Small air cylinders swing the hooks of a lifting head, and each end of a cylinder turns on one of these pins.

Datum: the fork's outer face where the pin goes in.

- The fork is 26 mm wide outside, with 10 mm bores and a 14 mm gap.
- In the gap sits a 12.7 mm thick eye with a reamed 10 mm bore. It is stainless steel at one end of the cylinder and zinc-plated steel at the other.
- Load: 400 N, reversing at each stroke.
- The joint rocks through 10.5 degrees at most.
- It is splashed with washing liquid, and nobody will grease it.
- A fitter must be able to remove it with hand tools.
- Twenty a year.

Stainless on stainless would seize without grease, so the pin is phosphor bronze, which runs dry against both eyes and does not rust. At twenty a year it is turned from bar in one chucking and parted off.

The shank is 9.94 mm, a free fit in the 10 mm bores. A 15 x 3 mm head stops it at one side. At the other, an 8 mm groove, 1.1 mm wide, takes a standard spring clip. The groove starts 26.3 mm from the head, so the clip does not pinch the 26 mm fork. Beyond it, 2.6 mm of pin backs the clip, with a chamfer to lead the pin in.

Pressure in the eye is 400 / (9.94 x 12.7) = 3.2 MPa, and shear over two sections is 2.6 MPa, both low for bronze.

The part in CadQuery (millimetres):

```python
"""Clevis pin."""

import cadquery as cq

FORK_W = 26
PIN_D = 10

CLIP_D, CLIP_W, CLIP_Z, PIN_L = 8, 1.1, FORK_W + 0.3, FORK_W + 4  # DIN 6799 groove


def make_clevis_pin():
    shank = PIN_D - 0.06
    return (
        cq.Workplane("XY", origin=(0, 0, -3))
        .circle(15 / 2).extrude(3)
        .faces(">Z").workplane()
        .circle(shank / 2).extrude(PIN_L)
        .faces(">Z").chamfer(0.8)
        .cut(
            cq.Workplane("XY", origin=(0, 0, CLIP_Z))
            .circle(PIN_D / 2 + 1).circle(CLIP_D / 2).extrude(CLIP_W)
        )
    )


result = make_clevis_pin()
```
